Where the drone's wing leaves the body, a rib on each side has to join the two spars. The nose is heavy and twists the main spar. The rear spar resists, with 200 N a rib at 4 g, and we want a factor of 1.5.

Datum: the main spar's middle, y forward, z from the chord line. The main spar is a 30 mm square tube at z = 13. The rear one is a 15 mm square tube at y = -161.5, z = 9.5. The wing section is NACA 4414, 360 mm long, 14% thick with 4% camber and thickened toward the tail by up to 1.3 mm a side, its nose at y = 110, and the skins are 0.8 mm thick and glued to the rib. Leave the last 30 mm at the trailing edge free.

Motor and servo leads pass through in two bundles, from grooves 23 and 12 mm wide, centred at y = -40.5 and -80 and up to z = 22. The rib is threaded over the spars. 300 a year.

The rib works as a short beam between the spars, and the cables want to pass through just where it is loaded. I cut it by laser from 6 mm birch plywood, which glues well to skins and spars and needs no tool. The square holes have 0.2 mm of play over the tubes.

The section is about 45 mm high at the cables. Two windows, 18 mm high and 27 and 18 mm long, leave strips of some 13 mm above and below. A post 17 mm wide stands between them. With 300 N at the rear spar, the strips see about 24 MPa from bending and shear together. One long window would leave them to carry the shear over 62 mm, and they would see over 40 MPa, about what birch plywood bears. So the post stays.

Ahead of the main spar there is little load. Two round holes of 24 and 35 mm lighten the nose. They leave 6 mm to the skins straight above and below their middles, and about 4.8 mm where the front one comes nearest to the sloping top skin. The window corners have 8 mm radii.

The model, in build123d:

```python
"""Pod rib. Passes the twist of the main spar to the rear one; the post between its cable windows carries the shear.

Drawn flat: x runs forward from the main spar's middle (the brief's y), y runs up from the chord line (the brief's z),
and z = 0 is the middle of the plywood.
"""

import math
from build123d import *

BOND = 0.1
FIT = 0.2  # play across a slot, tenon or bonded hole
PLY_THICK = 6
LEAD_Y, CHORD = 110, 360
PANEL = 972
TIP_LEAD_Y = 70
TIP_CHORD = 215
WING_FOIL = (0.14, 0.04)
TRAILING = 1.5  # added to each side near the trailing edge
SKIN = 0.8
SPAR = 30
SPAR_Z = 13
REAR_SPAR = 15
REAR_Y = -161.5
REAR_Z = 9.5
RIB_TAIL = 30
WIRE_WAY, WIRE_WAY_R = (-63, 14, 70, 22), 8  # this rib takes only the second value, the height of its windows' middle, and the corner radius
POD_WAYS_L, POD_WAY_H = (27, 18), 18  # lengths and height of the windows, one for each cable groove
CENTRE_WIRES = [(-40.5, 23), (-80, 12)]


def cos(degrees):
    return math.cos(math.radians(degrees))


def flat(thickness):
    """The underside of a plate that lies evenly about z = 0."""
    return Plane.XY.offset(-thickness / 2)


def foil_height(chord, foil, side, s):
    """The upper (side 1) or lower (side -1) surface of a NACA four-digit section, at the share s of its chord."""
    thick, camber = foil
    line = camber * (s * (0.8 - s) / 0.16 if s < 0.4 else (0.2 + 0.8 * s - s * s) / 0.36)
    half = 5 * thick * (0.2969 * math.sqrt(s) - 0.126 * s - 0.3516 * s**2 + 0.2843 * s**3 - 0.1036 * s**4)
    return chord * (line + side * half) + side * TRAILING * s * (1 - s**24)


def foil_line(lead, chord, foil, side, inset=0.0, count=20):
    """Points (y, z) of one surface, or of a line inset from it, from the nose to where it meets the chord plane again."""
    def point(s):
        slope = math.atan((foil_height(chord, foil, side, s + 1e-5) - foil_height(chord, foil, side, s - 1e-5)) / (2e-5 * chord))
        return lead - s * chord - side * inset * math.sin(slope), foil_height(chord, foil, side, s) - side * inset * math.cos(slope)

    low, high = 0.8, 1.0
    for _ in range(30):
        middle = (low + high) / 2
        low, high = (middle, high) if side * point(middle)[1] > 0 else (low, middle)
    return [(lead - inset, 0), *(point(high * (1 - cos(k * 150 / count)) / (1 - cos(150))) for k in range(1, count)), (point(high)[0], 0)]


def curve(points):
    return Edge.make_spline([Vector(p) for p in points], parameters=list(range(len(points))))


def face_between(upper, lower):
    closing = [Edge.make_line(upper[-1], lower[-1])] if math.dist(upper[-1], lower[-1]) > 1e-4 else []
    return Face(Wire([curve(upper), *closing, curve(lower if closing else [*lower[:-1], upper[-1]])]))


def foil_face(lead, chord, foil, inset=0.0):
    return face_between(*(foil_line(lead, chord, foil, side, inset) for side in (1, -1)))


def planform(x):
    """Leading edge and chord of the outer wing."""
    return LEAD_Y + (TIP_LEAD_Y - LEAD_Y) * x / PANEL, CHORD + (TIP_CHORD - CHORD) * x / PANEL


def panel_inside(x, y, side):
    """The height of the glue line under a skin of the outer wing."""
    lead, chord = planform(x)
    return foil_height(chord, WING_FOIL, side, (lead - y) / chord) - side * (SKIN + 1.5 * BOND)


def cut_off(ahead_of=None, behind=None):
    """Shortens the rib that is being sketched."""
    for limit, align in ((ahead_of, Align.MIN), (behind, Align.MAX)):
        if limit is not None:
            with Locations((limit, 0)):
                Rectangle(CHORD, CHORD, align=(align, Align.CENTER), mode=Mode.SUBTRACT)


def lighten(x, shares, web=6):
    """Round holes along the camber line of a wing rib."""
    lead, chord = planform(x)
    for share in shares:
        top, bottom = (panel_inside(x, lead - share * chord, side) for side in (1, -1))
        with Locations((lead - share * chord, (top + bottom) / 2)):
            Circle(round(top - bottom - 2 * web) / 2, mode=Mode.SUBTRACT)


def centre_rib_outline():
    add(foil_face(LEAD_Y, CHORD, WING_FOIL, SKIN + BOND))
    cut_off(behind=LEAD_Y - CHORD + RIB_TAIL)
    for y, z, size in ((0, SPAR_Z, SPAR), (REAR_Y, REAR_Z, REAR_SPAR)):
        with Locations((y, z)):
            Rectangle(size + FIT, size + FIT, mode=Mode.SUBTRACT)


with BuildPart() as rib:
    with BuildSketch(flat(PLY_THICK)):
        centre_rib_outline()
        for (y, _), length in zip(CENTRE_WIRES, POD_WAYS_L):
            with Locations((y, WIRE_WAY[1])):
                RectangleRounded(length, POD_WAY_H, WIRE_WAY_R, mode=Mode.SUBTRACT)
        lighten(0, (0.09, 0.2))
    extrude(amount=PLY_THICK)

result = rib.part
```
